At nose and tail the robot shows a short red light bar. Please design its light cover; 600 a year.

Datum: the middle of the chassis end wall's outer face, heights from the floor. The wall is 4 mm steel, may be tapped, and is flat for 91 mm to each side; beyond that it bends away to 45°. A 160 mm LED strip, 2.5 mm thick, is stuck on it at height 180.

The lower skirt's top sheet lies between 169 and 172, and its edge stays 3 mm away from the wall. The skirt is fitted after the cover. A safety scanner looks out at height 194, and nothing may reach that plane. The scanner's head begins 111 mm to one side of the middle. The other side is free for 200 mm. No screws should show. The bar gets wiped with disinfectant and bumped by feet.

To hide the screws, I fix this cover from below the skirt's top. A 2 mm lip goes down through the 3 mm gap between skirt and wall, and two M3 screws hold it at height 165. Their heads end at about 168, under the skirt's sheet.

From the lip, the section runs out at 174 mm, just above the skirt, turns up 26 mm from the wall, and returns to the wall at 186. This closes the strip in on all long sides and stays about 7 mm below the scanner's plane.

One constant section suits extrusion. The material is translucent polycarbonate, which stands being kicked. Alkaline disinfectants and those with amines can crack it, though, first at the screws and the cut edges, so the robot's manual must name the ones that the polycarbonate's maker allows.

The piece is 260 mm long: 90 mm towards the scanner, which leaves 21 mm to its head, and 170 mm the other way. There the wall turns away, so the lip is milled off beyond 90 mm and only the hood continues.

CAD program (build123d, mm):

```python
"""End diffuser. Its lip ends with the wall's flat face."""

from build123d import *

SIDES = (1, -1)  # the sheet's two faces, about its middle line
LEFT = (1, 0, 0)
CLEAR = {3: 3.4, 4: 4.5, 5: 5.5, 6: 6.6, 8: 9, 10: 11}  # ISO 273, medium
SKIRT_Z1 = 172
LIGHT_Z = 180
END_LIP_Z = 165
END_LIP_X = -90
END_LIGHT = ((-170, 90), 26, (-65, 65), END_LIP_Z)


def pegs(points, d, z0, z1, plane=Plane.XY, mode=Mode.ADD):
    with BuildSketch(plane.offset(z0)) as circles:
        with Locations(*points):
            Circle(d / 2)
    extrude(circles.sketch, amount=z1 - z0, dir=plane.z_dir, mode=mode)


def holes(points, d, z0, z1, plane=Plane.XY):
    pegs(points, d, z0, z1, plane, Mode.SUBTRACT)


def pad(w, h, z0, z1, r=0, at=((0, 0),), plane=Plane.XY, mode=Mode.ADD):
    with BuildSketch(plane.offset(z0)) as outline:
        with Locations(*at):
            RectangleRounded(w, h, r) if r else Rectangle(w, h)
    extrude(outline.sketch, amount=z1 - z0, dir=plane.z_dir, mode=mode)


def pocket(w, h, z0, z1, r=0, at=((0, 0),), plane=Plane.XY):
    pad(w, h, z0, z1, r, at, plane, Mode.SUBTRACT)


def folded(path, t, r, plane):
    """The section of bent sheet: path is its middle line, r the inside radius."""
    points = [Vector(*p) for p in path]
    ways = [(b - a).normalized() for a, b in zip(points, points[1:])]
    normals = [Vector(-w.Y, w.X) for w in ways]
    mitres = [normals[0], *((a + b) / (1 + a.dot(b)) for a, b in zip(normals, normals[1:])), normals[-1]]
    skins = {side: [p + m * (side * t / 2) for p, m in zip(points, mitres)] for side in SIDES}
    with BuildSketch(plane) as section:
        Polygon(*skins[-1], *skins[1][::-1], align=None)
        for k in range(1, len(points) - 1):
            for side in SIDES:
                inside = side * ways[k - 1].cross(ways[k]).Z > 0
                fillet(section.vertices().sort_by_distance(skins[side][k])[0], r if inside else r + t)
    return section.sketch


def diffuser_section(depth, lip_z):
    """Out from the wall, and up: a hood over the LEDs, with its screw lip above it or under the skirt."""
    if lip_z > LIGHT_Z:
        path = [(1, lip_z + 5), (1, LIGHT_Z + 8), (depth - 1, LIGHT_Z), (depth - 1, SKIRT_Z1 + 1)]
    else:
        path = [(1, lip_z - 4), (1, SKIRT_Z1 + 2), (depth - 1, SKIRT_Z1 + 2), (depth - 1, LIGHT_Z + 3), (0.3, LIGHT_Z + 6)]
    return folded(path, 2, 1, Plane.YZ)


def diffuser(ends, depth, screws, lip_z):
    with BuildPart() as part:
        extrude(Pos(ends[0], 0, 0) * diffuser_section(depth, lip_z), amount=ends[1] - ends[0], dir=LEFT)
        holes([(x, lip_z) for x in screws], CLEAR[3], -3, 1, Plane.XZ)
    return part.part


hood = diffuser(*END_LIGHT)
with BuildPart() as part:
    add(hood)
    pocket(200, 20, 0, SKIRT_Z1 + 1, at=[(END_LIP_X - 100, 0)])

result = part.part
```
